- Job: the face of a laboratory pump's controls. Users press keys through it, and it keeps spilled salt solution out.
- Datum: centre of the control strip; x right, y rearward, z up from the face's underside.
- A clear display pane, 69 × 19, is glued beneath at x -46. The visible area is 64 × 14.
- A switch strip, 82 × 19, is glued beneath at x 37.5. Its four snap domes, 10 across, sit at x 18.5, 35.5, 52.5 and 69.5, and rise 0.5 above the datum plane.
- An adhesive layer of the same outline fills the rest.
- The steel shelf below is flat from y -22.5 to 27 and 226 wide.
- Finger pressure only; wiped daily.
- Quantity: 1,000 a year.

A film without cuts at the keys is the simplest seal, so the face is one piece of 0.3 mm polyester. The keys are embossed hot over a plate, and the window and outline are cut afterwards.

Each key is a pillow of 13 × 14 mm, raised 0.5 mm with 45° walls. The hollow beneath takes the dome's 0.5 mm, so the film lies flat on the adhesive around it and doesn't preload the switch. At a 17 mm pitch, 4 mm of flat film remains between keys.

The 64 × 14 window overlaps the pane by 2.5 mm on every side, and that rim is the glue joint. The outline of 174 × 26 with R3 corners extends 3.5 mm past pane and switch strip at front and rear, and at least 6.5 mm at the ends, so a closed glue border surrounds both.

The model, in CadQuery:

```python
"""Keypad overlay. The film runs unbroken over the keys."""

import cadquery as cq

PAD_L = 174
PAD_W = 26
PAD_R = 3
OVERLAY_T = 0.3
WINDOW_X, WINDOW_L, WINDOW_W = -46, 64, 14
KEYS_X, KEYS, KEY_PITCH, KEY_L, KEY_W, KEY_R, KEY_H = 44, 4, 17, 13, 14, 2, 0.5
KEY_PLACES = [(KEYS_X + (k - (KEYS - 1) / 2) * KEY_PITCH, 0) for k in range(KEYS)]


def key_pillow():
    """The top of an embossed key, from z = 0, with walls at 45 degrees."""
    outline = cq.Sketch().rect(KEY_L, KEY_W).vertices().fillet(KEY_R)
    return cq.Workplane("XY").placeSketch(outline).extrude(KEY_H, taper=45)


window = (
    cq.Workplane("XY")
    .center(WINDOW_X, 0)
    .rect(WINDOW_L, WINDOW_W)
    .extrude(OVERLAY_T)
    .edges("|Z")
    .fillet(1)
)
pillows = (
    cq.Workplane("XY")
    .pushPoints(KEY_PLACES)
    .eachpoint(key_pillow().val(), useLocalCoordinates=True)
)

overlay = (
    cq.Workplane("XY")
    .rect(PAD_L, PAD_W)
    .extrude(OVERLAY_T)
    .edges("|Z")
    .fillet(PAD_R)
    .cut(window)
    .union(pillows.translate((0, 0, OVERLAY_T)))
    .cut(pillows)
)

result = overlay
```
